A phone of 200 g leans on this jaw, which swings on a 3 mm steel tube and must click at leans of 19°, 9.5° and 0°, holding 0.08 N m. Below the tube a pawl, 12.4 mm wide, is pressed up with 14 N; its three notches lie 8.1 mm from the tube's axis, at 7.5° in front of plumb and 2° and 11.5° behind it, and the body leaves a trough of 7.4 mm radius round the jaw, deepened to 8.3 mm over 12.8 mm of width at the pawl. A front jaw has hubs on the same tube from 22.4 mm outward, measured from the middle, and its floor's edge, about 4 mm above the tube's axis and 3.9 mm toward this jaw, needs a stop; two torsion springs, 5.7 mm across with 1.1 mm legs, sit round the tube at ±12.6 mm and push the jaws' lower ends apart. Soft rubber, 50.4 mm wide and reaching 20.6 mm above the tube's axis, will cover the edges and inside. Quantity: 30,000 yearly.

The jaw is a lever with the phone on one end and a detent on the other, so I mould both ends as one piece, in black PC-ABS.

A flat panel runs into a round root of 7 mm radius, mostly 1.7 mm thick, with an edge sunk by 0.65 mm for the rubber. Under the root stands one tooth, 11.4 mm wide, with 35° flanks and a nose rounded by 0.35 mm. It reaches 8.02 mm from the tube's axis. I set it 11.5° outward from the jaw's own centre line, so that at 19° of lean it points 7.5° in front of plumb, into the first notch. A gusset backs it up.

Lugs of 3.2 mm radius, at 18.9 to 22.1 mm, carry the tube just inside the other jaw's hubs. A strip across the inside, 42 mm long, is the stop for that jaw's floor. For each spring there is a fork for one leg and a cradle for the coil.

The model, in FreeCAD:

```python
"""Rear jaw, drawn upright: origin on the tube's axis, midway along it; tip at +z, outer face (the rear one on the stand) at -y."""

import math
import FreeCAD as App
import Part
from FreeCAD import Vector

LEAN = 22  # degrees behind upright of the shut clamp's middle, in the first notch
TOE_IN = 3  # degrees that each shut jaw leans toward the other
ROOT_R = 7
JAW_HALF, JAW_TIP, JAW_CORNER_R = 25.2, 20.6, 3  # the rim's outline, from the hinge
ARCH_R = 36.5  # with the jaws folded down, the arch follows the round outer wall of the stand's body
PANEL_HALF, PANEL_TIP, PANEL_CORNER_R = 20.4, 18.2, 4
BEVEL_W, BEVEL_DEEP = 1, 0.4  # along the panel's arch
HUB_FACE_R = 4  # the top of the tooth's gusset starts this far under the hinge line at the skirt's end, and slopes up to the wall
JAW_WALL, LINER, RIM_COVER, RIM_EDGE = 1.7, 0.7, 0.65, 0.9  # hard wall; rubber inside it, over it and round it
FLARE_Z, FLARE_ANGLE, FLARE_SKIN = 17.2, 26, 0.55  # the mouth opens from here to 10.4 across
FLOOR_BACK = 3.9
SKIRT_END = 0.45  # the skirts end this short of the root's lowest line and meet at full opening
LUG_R, LUG_IN, LUG_OUT = 3.2, 18.9, 22.1  # the rear jaw's lugs
BORE_OFF = 0.08  # the bores lie this far toward each jaw's face, since the springs take up their play
CRADLE_T, CRADLE_PLAY = 1.2, 0.1  # ribs that hold the jaw springs' coils on the hinge line until the pin is in
FORK_W, FORK_GAP, FORK_MOUTH, FORK_TOP, FORK_DEEP = 3.3, 1.4, 2.2, -3, 1.2  # each leg of a jaw spring lies in a fork
STOP_HALF, STOP_UNDER, STOP_TOP = 21, 2.6, 4.3  # the floor's edge shuts on this strip of the rear jaw
JAW_PIN_D = 3
JAW_SPRING_WIRE, JAW_SPRING_R, JAW_SPRING_PITCH, JAW_SPRING_TURNS = 1.1, 2.3, 1.2, 6.5
JAW_SPRING_X = 12.6
TOOTH_HALF, TOOTH_R, TOOTH_NOSE_R, TOOTH_FLANK = 5.7, 8.02, 0.35, 35  # degrees from the tangent
NOTCH_FIRST = -7.5
DRAFT = 0.75  # degrees, on bosses and ribs
PLAY = 0.1  # a side, round the tube
LEAD_IN = 0.3


def sin(degrees):
    return math.sin(math.radians(degrees))


def cos(degrees):
    return math.cos(math.radians(degrees))


def tan(degrees):
    return math.tan(math.radians(degrees))


TOOTH_ANGLE = TOE_IN - LEAN - NOTCH_FIRST  # on the rear jaw
JAW_INSIDE = ROOT_R - JAW_WALL
JAW_SPRING_WRAP = 360 * JAW_SPRING_TURNS - 2 * TOE_IN
JAW_SPRING_L = JAW_SPRING_PITCH * JAW_SPRING_WRAP / 360


def below(radius, degrees):
    """A point of the side view, so many degrees from straight down toward the slot's side."""
    return radius * sin(degrees), -radius * cos(degrees)


def side_view(points, through=None):
    """A face at x = 0 with corners (y, z); its last side is straight, or an arc through the given point."""
    corners = [Vector(0, y, z) for y, z in points]
    if through:
        last = Part.Arc(corners[-1], Vector(0, *through), corners[0]).toShape()
    else:
        last = Part.makeLine(corners[-1], corners[0])
    return Part.Face(Part.Wire([Part.makePolygon(corners), last]))


def across(side, half):
    """A bar with that side view, reaching half to each side of x = 0."""
    return side.translated(Vector(-half, 0, 0)).extrude(Vector(2 * half, 0, 0))


def arch_prism(half, tip, corner):
    """A jaw's arched outline on the plane at y = 0, drawn along -y with draft."""
    arch_z, arch_r = JAW_TIP - ARCH_R, ARCH_R - JAW_TIP + tip
    corner_x = half - corner
    turn = math.degrees(math.asin(corner_x / (arch_r - corner)))
    corner_z = arch_z + (arch_r - corner) * cos(turn)
    middle = (turn + 90) / 2

    def outline(y):
        inset = -y * tan(DRAFT)
        x, r, c = half - inset, arch_r - inset, corner - inset
        bottom = -ROOT_R - 1 + inset
        arc_x, arc_z = r * sin(turn), arch_z + r * cos(turn)
        mid_x, mid_z = corner_x + c * sin(middle), corner_z + c * cos(middle)
        return Part.Wire([
            Part.makeLine(Vector(-x, y, bottom), Vector(x, y, bottom)),
            Part.makeLine(Vector(x, y, bottom), Vector(x, y, corner_z)),
            Part.Arc(Vector(x, y, corner_z), Vector(mid_x, y, mid_z), Vector(arc_x, y, arc_z)).toShape(),
            Part.Arc(Vector(arc_x, y, arc_z), Vector(0, y, arch_z + r), Vector(-arc_x, y, arc_z)).toShape(),
            Part.Arc(Vector(-arc_x, y, arc_z), Vector(-mid_x, y, mid_z), Vector(-x, y, corner_z)).toShape(),
            Part.makeLine(Vector(-x, y, corner_z), Vector(-x, y, bottom)),
        ])

    return Part.makeLoft([outline(0), outline(-2 * ROOT_R)], True, True)


def jay(radius, back=-SKIRT_END):
    """All that lies inside a flat face and the round root under it, as far as y = back."""
    back = min(back, radius)
    end = math.degrees(math.asin(back / radius))
    top = JAW_TIP + 2
    side = side_view([below(radius, end), (back, top), (-radius, top), (-radius, 0)], below(radius, (end - 90) / 2))
    return across(side, JAW_HALF + 1)


def arch_bevel(tip, y, wide, deep):
    """The ring that takes a bevel off an arch's edge on the face at y; deep runs along +y."""
    z = JAW_TIP - ARCH_R
    r = ARCH_R - JAW_TIP + tip
    side = side_view([(y - deep / 2, z + r - 1.5 * wide), (y + 1.5 * deep, z + r + wide / 2), (y - deep / 2, z + r + wide / 2)])
    return side.revolve(Vector(0, 0, z), Vector(0, 1, 0), 360)


def flare(sunk=0):
    """What the mouth's ramp takes off the inside of a jaw; sunk by the rubber's skin, what it takes off the hard wall."""
    y, run = LINER - JAW_INSIDE - sunk / cos(FLARE_ANGLE), JAW_TIP - FLARE_Z + 1
    side = side_view([
        (y + 2 * tan(FLARE_ANGLE), FLARE_Z - 2),
        (y + 2 * tan(FLARE_ANGLE), FLARE_Z + run),
        (y - run * tan(FLARE_ANGLE), FLARE_Z + run),
    ])
    return across(side, JAW_HALF)


def web(bar, x0, x1):
    """A wall across a jaw, cut from that bar, from x0 to x1 on the hinge line; its flanks have draft."""
    reach = ROOT_R + 1
    lean = reach * tan(DRAFT)
    z = -JAW_TIP
    plan = Part.Face(Part.makePolygon([
        Vector(x0 - lean, -reach, z),
        Vector(x1 + lean, -reach, z),
        Vector(x1 - lean, reach, z),
        Vector(x0 + lean, reach, z),
        Vector(x0 - lean, -reach, z),
    ]))
    return bar.common(plan.extrude(Vector(0, 0, 2 * JAW_TIP)))


def jaw_blade():
    """What both jaws share: the panel with its quarter of the root, and the flange that the rim covers."""
    flange = jay(ROOT_R - RIM_COVER).common(arch_prism(JAW_HALF - RIM_EDGE, JAW_TIP - RIM_EDGE, JAW_CORNER_R - RIM_EDGE))
    lip = Part.makeBox(2 * JAW_HALF, 2 * ROOT_R, JAW_TIP, Vector(-JAW_HALF, -2 * ROOT_R, PANEL_TIP))
    flange = flange.cut(lip)  # the lip above is rubber alone
    blade = jay(ROOT_R).common(arch_prism(PANEL_HALF, PANEL_TIP, PANEL_CORNER_R))
    blade = blade.cut(arch_bevel(PANEL_TIP, -ROOT_R, BEVEL_W, BEVEL_DEEP))
    blade = blade.fuse(flange).removeSplitter()
    return blade.cut(jay(JAW_INSIDE, 1)).cut(flare(FLARE_SKIN))


def root_rib(back, top, clear_r=0):
    """The bar for a rib that fills the root from the wall to y = back, up to that height, and keeps clear_r off the hinge line."""
    length = 2 * JAW_HALF
    bar = jay(JAW_INSIDE + 0.2, 0).common(
        Part.makeBox(length, ROOT_R + back, ROOT_R + top, Vector(-length / 2, -ROOT_R, -ROOT_R)))
    if clear_r:
        bar = bar.cut(Part.makeCylinder(clear_r, length + 2, Vector(-length / 2 - 1, 0, 0), Vector(1, 0, 0)))
    return bar


def spring_seats(top):
    """For each jaw spring: a bed with a fork for this jaw's leg, and a cradle at the coil's other end, which the other leg drives this way."""
    coil_r = JAW_SPRING_R + JAW_SPRING_WIRE / 2
    seats = []
    for x in (-JAW_SPRING_X, JAW_SPRING_X):
        leg, turn = x + JAW_SPRING_L / 2, x - JAW_SPRING_L / 2 + JAW_SPRING_PITCH / 2
        bed = web(root_rib(FORK_DEEP - coil_r, FORK_TOP), leg - FORK_W / 2, leg + FORK_W / 2)
        points = [
            (-FORK_GAP / 2, -JAW_INSIDE), (FORK_GAP / 2, -JAW_INSIDE), (FORK_GAP / 2, -0.6),
            (FORK_MOUTH / 2, 0), (-FORK_MOUTH / 2, 0), (-FORK_GAP / 2, -0.6),
        ]
        corners = [Vector(leg + u, -coil_r, FORK_TOP + v) for u, v in points]
        fork = Part.Face(Part.makePolygon(corners + corners[:1])).extrude(Vector(0, 2 * FORK_DEEP, 0))
        rib = web(root_rib(-coil_r, top), leg - FORK_GAP / 2, leg + FORK_GAP / 2)
        seats.append(bed.cut(fork).fuse(rib).removeSplitter())
        seats.append(web(root_rib(-SKIRT_END, top, coil_r + CRADLE_PLAY), turn - CRADLE_T / 2, turn + CRADLE_T / 2))
    return seats


def pin_bores(d, x0, x1):
    """The jaw pin's bore through the knuckle at each end, with a lead-in outside."""
    bores = []
    for way in (1, -1):
        axis = Vector(way, 0, 0)
        bores.append(Part.makeCylinder(d / 2, x1 - x0 + 0.4, Vector(way * (x0 - 0.2), -BORE_OFF, 0), axis))
        bores.append(Part.makeCone(d / 2, d / 2 + 2 * LEAD_IN, 2 * LEAD_IN, Vector(way * (x1 - LEAD_IN), -BORE_OFF, 0), axis))
    return bores


def tooth():
    """The detent's tooth at the end of the rear jaw's skirt, with a gusset behind it."""
    point, rise = TOOTH_R + TOOTH_NOSE_R * (1 / cos(TOOTH_FLANK) - 1), 1.6
    nose_y = TOOTH_NOSE_R * sin(TOOTH_FLANK)
    nose_z = nose_y * tan(TOOTH_FLANK) - point
    side = side_view([
        (nose_y, nose_z),
        (rise / tan(TOOTH_FLANK), rise - point),
        (-rise / tan(TOOTH_FLANK), rise - point),
        (-nose_y, nose_z),
    ], (0, -TOOTH_R))
    side = side.rotated(Vector(0, 0, 0), Vector(1, 0, 0), TOOTH_ANGLE)
    block = across(side, TOOTH_HALF).cut(
        Part.makeBox(2 * JAW_HALF, ROOT_R, 3 * ROOT_R, Vector(-JAW_HALF, -SKIRT_END, -1.5 * ROOT_R)))
    gusset = across(side_view([(-ROOT_R, 2), (-ROOT_R, -ROOT_R), (-SKIRT_END, -ROOT_R), (-SKIRT_END, -HUB_FACE_R)]), JAW_HALF)
    gusset = gusset.common(Part.makeCylinder(JAW_INSIDE + 0.5, 2 * JAW_HALF + 2, Vector(-JAW_HALF - 1, 0, 0), Vector(1, 0, 0)))
    return [block, web(gusset, -CRADLE_T / 2, CRADLE_T / 2)]


def make_rear_jaw():
    wide = LUG_R + JAW_INSIDE * tan(2 * DRAFT)
    lug = side_view([(0, LUG_R), (-JAW_INSIDE - 0.2, wide), (-JAW_INSIDE - 0.2, -wide), (0, -LUG_R)], (LUG_R, 0))
    face = lambda z: -(FLOOR_BACK + z * sin(2 * TOE_IN)) / cos(2 * TOE_IN)
    stop = side_view([(-JAW_INSIDE, STOP_UNDER), (face(STOP_UNDER), STOP_UNDER), (face(STOP_TOP), STOP_TOP), (-JAW_INSIDE, STOP_TOP)])
    right = web(across(lug, JAW_HALF + 2), LUG_IN, LUG_OUT).common(jay(JAW_INSIDE + 0.3, ROOT_R))
    lugs = [right, right.mirror(Vector(0, 0, 0), Vector(1, 0, 0))]
    jaw = jaw_blade()
    jaw = jaw.multiFuse(lugs + tooth() + spring_seats(STOP_UNDER + 0.1)).removeSplitter()
    jaw = jaw.fuse(across(stop, STOP_HALF)).removeSplitter()
    for bore in pin_bores(JAW_PIN_D + 2 * PLAY, LUG_IN, LUG_OUT):
        jaw = jaw.cut(bore)
    return jaw.removeSplitter()


result = make_rear_jaw()
Part.show(result)
```
